The last pinion of a winch gearbox carries the heaviest tooth load: 650 N mm at stall, at up to 185 rpm. Measure heights from the lower face of the output wheel, which has 33 teeth, module 0.5, shifted in by 0.4, a face 4.0 mm wide and centres of 10.75 mm. The pinion turns on a fixed 2.0 mm pin. Its own driving wheel, with a 4.0 mm bore, lies between 4.3 and 6.5 and must be fixed to it. A brass thrust face in a moulded cover is at 6.8, and another gear on the same pin ends at -0.05. A rotating drum of 5.2 mm radius stands 9.0 mm away, up to 3.85. Grease is packed in at assembly. The quantity is 1,500 a year.

The tooth force is 650 / 2.5 = 260 N. On ten teeth of module 0.5, over a 4.0 mm face and with a form factor of 0.3, that is 430 MPa at the root. I use 42CrMo4, turned, hobbed, hardened to 50 HRC and ground.

Ten teeth fit the 10.75 mm centres. Shifted out by 0.4 they avoid a weak, undercut root, and the root circle of 4.15 mm leaves 1.05 mm of wall over the 2.05 mm bore. The tips, cut back to 6.3 mm, pass the drum with 0.65 mm to spare.

The teeth run 4.3 mm, up to the driving wheel, which seats on their ends. Above them a 4.025 mm hub presses into it with 0.025 mm of interference and stands 0.15 mm proud as the thrust face. That leaves 0.15 mm to the brass, since a moulded cover sets its height. Lead-ins of 0.3 mm guide the bore onto the pin.

The part in CadQuery (millimetres):

```python
"""Third pinion."""

import math
import cadquery as cq


class Gear:
    def __init__(self, module, teeth, shift, z0, z1, backlash=0.02):
        self.module, self.teeth, self.shift = module, teeth, shift
        self.z0, self.z1, self.backlash = z0, z1, backlash


LEAD_IN = 0.3
SHIFT, TIP_CUT, WIDE_BACKLASH, PRESSURE_ANGLE = 0.4, 0.1, 0.05, 20.0
THIRD_WHEEL = Gear(0.4, 35, -SHIFT, 33.8, 36.0, WIDE_BACKLASH)
THIRD_PINION = Gear(0.5, 10, SHIFT, 29.5, THIRD_WHEEL.z0)
THIRD_HUB_D = 4.0
THIRD_PRESS = 0.025
HUB_LEAD = 0.2
PIN_BORE = 2.05
TOP_PLAY = 0.15
BUSH_Z = 36.3
THIRD_HUB_END = BUSH_Z - TOP_PLAY


def polar(r, angle):
    return r * math.cos(angle), r * math.sin(angle)


def tip_d(gear):
    return gear.module * (gear.teeth + 2 + 2 * gear.shift - 2 * TIP_CUT * (gear.shift > 0))


def teeth(gear):
    """The outline of an involute spur gear with rounded roots, and a tooth on +x."""
    alpha, pitch, pitch_r = math.radians(PRESSURE_ANGLE), 2 * math.pi / gear.teeth, gear.module * gear.teeth / 2
    base_r, tip_r = pitch_r * math.cos(alpha), tip_d(gear) / 2
    root_r = pitch_r + (gear.shift - 1.25) * gear.module
    foot_r = max(base_r, root_r + 0.25 * gear.module)
    mid_r = (foot_r + tip_r) / 2
    thickness = gear.module * (math.pi / 2 + 2 * gear.shift * math.tan(alpha)) - gear.backlash

    def flank(r, tooth, side):
        roll = math.acos(base_r / r)
        return polar(r, tooth * pitch + side * (thickness / (2 * pitch_r) + math.tan(alpha) - alpha - math.tan(roll) + roll))

    outline = cq.Workplane("XY").moveTo(*flank(foot_r, 0, -1))
    for k in range(gear.teeth):
        outline = (
            outline
            .threePointArc(flank(mid_r, k, -1), flank(tip_r, k, -1))
            .threePointArc(flank(tip_r, k, 0), flank(tip_r, k, 1))
            .threePointArc(flank(mid_r, k, 1), flank(foot_r, k, 1))
            .threePointArc(polar(root_r, (k + 0.5) * pitch), flank(foot_r, k + 1, -1))
        )
    return outline.close()


def turned(*corners):
    """A half section from (diameter, z) corners, revolved about z."""
    return cq.Workplane("XZ").polyline([(d / 2, z) for d, z in corners]).close().revolve(360, (0, 0), (0, 1))


def width(gear):
    return gear.z1 - gear.z0


gear = THIRD_PINION
d = THIRD_HUB_D + THIRD_PRESS
root = width(gear)
end = THIRD_HUB_END - gear.z0

hub = turned((0, root), (d, root), (d, end - HUB_LEAD), (d - HUB_LEAD, end), (0, end))
body = teeth(gear).extrude(width(gear)).union(hub)
for side in (">Z", "<Z"):
    body = body.faces(side).workplane(origin=(0, 0, 0)).cskHole(PIN_BORE, PIN_BORE + 2 * LEAD_IN, 90)

result = body
```
